- Keeps a dresser from tipping forwards when its drawers are open. Two are fitted, side by side.
- Each must give at least 60 N m about the front feet, whose edge is 417 mm ahead of the inner face of the case back.
- It stands on a rail that reaches 30 mm forward from the back.
- Room: 756 wide between an upright and a post, and 50 from the back to the ends of the drawer slides.
- The back is 9 mm plywood and can be reached from behind.
- It must stay put when the dresser is carried or laid down.
- Bedroom air, dry to humid, with clothes close by.
- 1,200 a year.

Righting moment is mass times distance, so the weight should be dense and lie flat against the back. Mild steel flat bar, 150 × 20 and sawn to 700, weighs 0.7 × 0.15 × 0.02 × 7,850 = 16.5 kg. Its centre is 10 mm from the back, 407 from the pivot, and it gives 16.5 × 9.81 × 0.407 = 66 N m. Concrete with the same face would be 65 thick, more than the 50 available.

The bar stands wholly on the 30 mm rail and has 28 mm free at each end. Four M6 threads go through it, 560 × 90 apart, for screws from behind the back. Spread this wide, they stop it swinging when the case is laid down.

A stock section needs only sawing, drilling and tapping, with no mould to pay for. Paint keeps rust off the clothes.

The model, in FreeCAD:

```python
"""Counterweight. Stands on the rear bottom rail behind a lowest drawer, screwed to the back, which is at y = 0."""

import FreeCAD as App
import Part
from FreeCAD import Vector

WEIGHT_L, WEIGHT_H, WEIGHT_T, WEIGHT_PITCH = 700, 150, 20, (560, 90)  # 16.5 kg of flat bar each
WEIGHT_THREAD = 6

weight = Part.makeBox(WEIGHT_L, WEIGHT_T, WEIGHT_H, Vector(-WEIGHT_L / 2, -WEIGHT_T, -WEIGHT_H / 2))

pitch_x, pitch_z = WEIGHT_PITCH
holes = [
    Part.makeCylinder(WEIGHT_THREAD / 2, WEIGHT_T + 2, Vector(x, -WEIGHT_T - 1, z), Vector(0, 1, 0))
    for x in (-pitch_x / 2, pitch_x / 2)
    for z in (-pitch_z / 2, pitch_z / 2)
]
weight = weight.cut(holes)

result = weight
Part.show(result)
```
